This arm carries the left drive wheel of an indoor service robot and lets it swing 5 degrees up and down. We need 200 a year.

Datum: the pivot axis, 45 mm above the floor. "Out" is measured from the robot's middle plane.

- Pivot: a steel boss 22.2 mm in diameter, from 120.8 to 160.8 out.
- Gear motor: axis 95 behind and 30 above the pivot. Its 60 mm square face is at 155 out and looks outward, with a 50 mm pilot 3 high and four M5 threads on a 70 mm circle, on the diagonals.
- Spring: it stands round a 22 mm seat with an M6 thread from below, 136 out, 95 behind, 80.5 above. It pushes down with 59 N.
- Two 20 mm rubber buffers: 152 out, 148 behind; faces at 51.4 and 111.4 above. They end the swing.
- Tyre: middle at 188 out, inner side at 168. It takes 85 N upward at rest, and 107 N fore or aft at the floor.

Motor face, spring seat and stops can all belong to one plate, so I cut the yoke by laser from 4.76 mm S235 and bend it once. The plate lies on the motor's face, with a 50.3 mm hole for the pilot and four of 5.5 mm for the screws. Its upper edge folds inward into a flange 40 mm wide that carries the spring seat. The plate is cut back to 6 mm below the start of the bend on both sides, so the fold doesn't tear into it.

The nose has a 22.5 mm hole for the boss, which is welded in. Between nose and motor the arm is about 27 mm deep. The thrust of 107 N acts 31 mm outside the plate's middle and bends it sideways: 3,300 N mm / (27 x 4.76² / 6) is about 32 N/mm². Driving forward, it also presses the tyre down: 107 x 45 / 95 is 51 N more, 136 N in all. That load, the spring 21 mm inside the plate's middle and the motor's 16 N some 60 mm inside it twist the arm: 136 x 31 + 59 x 21 + 16 x 60 is about 6,400 N mm, and 6,400 / (0.3 x 27 x 4.76²) is about 35 N/mm² of shear. Together, √(32² + 3 x 35²) is about 70 N/mm², under a third of the 235 at which S235 yields.

The tail runs between the buffers. Its two edges slope so that each meets its buffer flat at 5 degrees. Tumbling breaks the cut edges.

The model, in FreeCAD:

```python
"""Left yoke. The origin lies on the floor at the robot's middle; x runs outward, y backward and z up. The pivot axis, the brief's datum, lies at y = -140, z = 45."""

import math
import FreeCAD as App
import Part
from FreeCAD import Vector

PLATE = 4.76
CLEAR = {3: 3.4, 4: 4.5, 5: 5.5, 6: 6.6, 8: 9}
BASE_Z = 70
BASE_T = 6.35
LOW_PILLAR = 100
BASE_TOP = BASE_Z + BASE_T
DECK_Z = BASE_TOP + LOW_PILLAR
WHEEL_D = 150
AXLE_Y, AXLE_Z = -45, WHEEL_D / 2  # the axle lies ahead of the robot's middle
MOTOR_X = 155
PILOT = 50
MOTOR_PCD = 70
PIVOT_Y, PIVOT_Z, SWING = -140, 45, 5  # degrees each way: 8 mm at the wheel
YOKE_HALF, YOKE_NOSE, YOKE_FOLD, YOKE_FLANGE, YOKE_FLANGE_W, YOKE_RELIEF = 35, 16, 116, 32, 40, 6
BOSS_HOLE = 22.5
BUFFER_D = 20
BUFFER_H = 20
BUFFER_AT = (152, 8)
SPRING_X = 136


def rounded(corners):
    """A face at x = MOTOR_X with these corners (y, z) or (y, z, radius)."""
    points, arcs, ends = [Vector(MOTOR_X, c[0], c[1]) for c in corners], [], []
    for k, corner in enumerate(corners):
        here, radius = points[k], corner[2] if len(corner) > 2 else 0
        back = (points[k - 1] - here).normalize()
        on = (points[(k + 1) % len(points)] - here).normalize()
        half = back.getAngle(on) / 2
        ends.append((here + back * (radius / math.tan(half)), here + on * (radius / math.tan(half))))
        if radius:
            middle = here + (back + on).normalize() * (radius * (1 / math.sin(half) - 1))
            arcs.append(Part.Arc(ends[-1][0], middle, ends[-1][1]).toShape())
        else:
            arcs.append(None)
    assert all((ends[k][0] - ends[k - 1][1]).dot(points[k] - points[k - 1]) > 0 for k in range(len(ends))), f"two radii run into each other: {corners}"
    edges = []
    for k, arc in enumerate(arcs):
        edges.append(Part.LineSegment(ends[k - 1][1], ends[k][0]).toShape())
        if arc:
            edges.append(arc)
    return Part.Face(Part.Wire(edges))


def bent_flange():
    """The spring's flange with its bend, which turns inward from the top of the plate."""
    y = AXLE_Y - YOKE_FLANGE_W / 2
    bend_x = MOTOR_X - PLATE  # the bend's axis, at z = YOKE_FOLD
    inside, outside = PLATE, 2 * PLATE
    tip_x = bend_x - YOKE_FLANGE

    def on_bend(radius, degrees):
        a = math.radians(degrees)
        return Vector(bend_x + radius * math.cos(a), y, YOKE_FOLD + radius * math.sin(a))

    tip_top = Vector(tip_x, y, YOKE_FOLD + outside)
    tip_bottom = Vector(tip_x, y, YOKE_FOLD + inside)
    section = Part.Wire([
        Part.Arc(on_bend(outside, 0), on_bend(outside, 45), on_bend(outside, 90)).toShape(),
        Part.LineSegment(on_bend(outside, 90), tip_top).toShape(),
        Part.LineSegment(tip_top, tip_bottom).toShape(),
        Part.LineSegment(tip_bottom, on_bend(inside, 90)).toShape(),
        Part.Arc(on_bend(inside, 90), on_bend(inside, 45), on_bend(inside, 0)).toShape(),
        Part.LineSegment(on_bend(inside, 0), on_bend(outside, 0)).toShape(),
    ])
    return Part.Face(section).extrude(Vector(0, YOKE_FLANGE_W, 0))


def four(x, y, at=(0, 0)):
    return [(at[0] + sx * x, at[1] + sy * y) for sy in (-1, 1) for sx in (1, -1)]


def motor_screws():
    return four(*[MOTOR_PCD / 2 * math.sqrt(0.5)] * 2)


def swung(y, z, degrees):
    """Where a point (y, z) of a yoke comes to lie when that swings so far upward."""
    arm = App.Rotation(Vector(0, 0, 1), degrees).multVec(Vector(y - PIVOT_Y, z - PIVOT_Z, 0))
    return PIVOT_Y + arm.x, PIVOT_Z + arm.y


def yoke_outline(top):
    """From the side (y, z), with the spring's flange standing up as far as top. Its tail lies between the two buffers, and meets each flat."""
    front, back, half, foot = AXLE_Y - YOKE_HALF, AXLE_Y + YOKE_HALF - 1, YOKE_FLANGE_W / 2, YOKE_FOLD - YOKE_RELIEF
    low, high, (near, far) = BASE_TOP + BUFFER_H, DECK_Z - BUFFER_H, (BUFFER_AT[1] + s * (BUFFER_D / 2 + 4) for s in (-1, 1))
    return [(PIVOT_Y - YOKE_NOSE, PIVOT_Z + YOKE_NOSE, YOKE_NOSE - 1), (PIVOT_Y - YOKE_NOSE, PIVOT_Z - YOKE_NOSE, YOKE_NOSE - 1), (back, AXLE_Z - YOKE_HALF - 1, 8),
            (*swung(near, low, SWING), 3), (*swung(far, low, SWING), 4), (*swung(far, high, -SWING), 4), (*swung(near, high, -SWING), 4),
            (AXLE_Y + half + YOKE_RELIEF, YOKE_FOLD + YOKE_RELIEF, 4), (AXLE_Y + half + YOKE_RELIEF, foot, 2.5), (AXLE_Y + half, foot, 2.5), (AXLE_Y + half, top), (AXLE_Y - half, top),
            (AXLE_Y - half, foot, 3), (front, foot, 8), (front, PIVOT_Z + YOKE_NOSE, 6)]


def yoke_holes():
    return {BOSS_HOLE: [(PIVOT_Y, PIVOT_Z)], PILOT + 0.3: [(AXLE_Y, AXLE_Z)], CLEAR[5]: [(AXLE_Y + y, AXLE_Z + z) for y, z in motor_screws()]}


def make_left_yoke():
    plate = rounded(yoke_outline(YOKE_FOLD)).extrude(Vector(PLATE, 0, 0))
    holes = [Part.makeCylinder(d / 2, PLATE + 2, Vector(MOTOR_X - 1, y, z), Vector(1, 0, 0))
             for d, places in yoke_holes().items() for y, z in places]
    yoke = plate.cut(holes).fuse(bent_flange()).removeSplitter()
    spring_hole = Part.makeCylinder(CLEAR[6] / 2, 4 * PLATE, Vector(SPRING_X, AXLE_Y, YOKE_FOLD))
    return yoke.cut(spring_hole)


result = make_left_yoke()
Part.show(result)
```
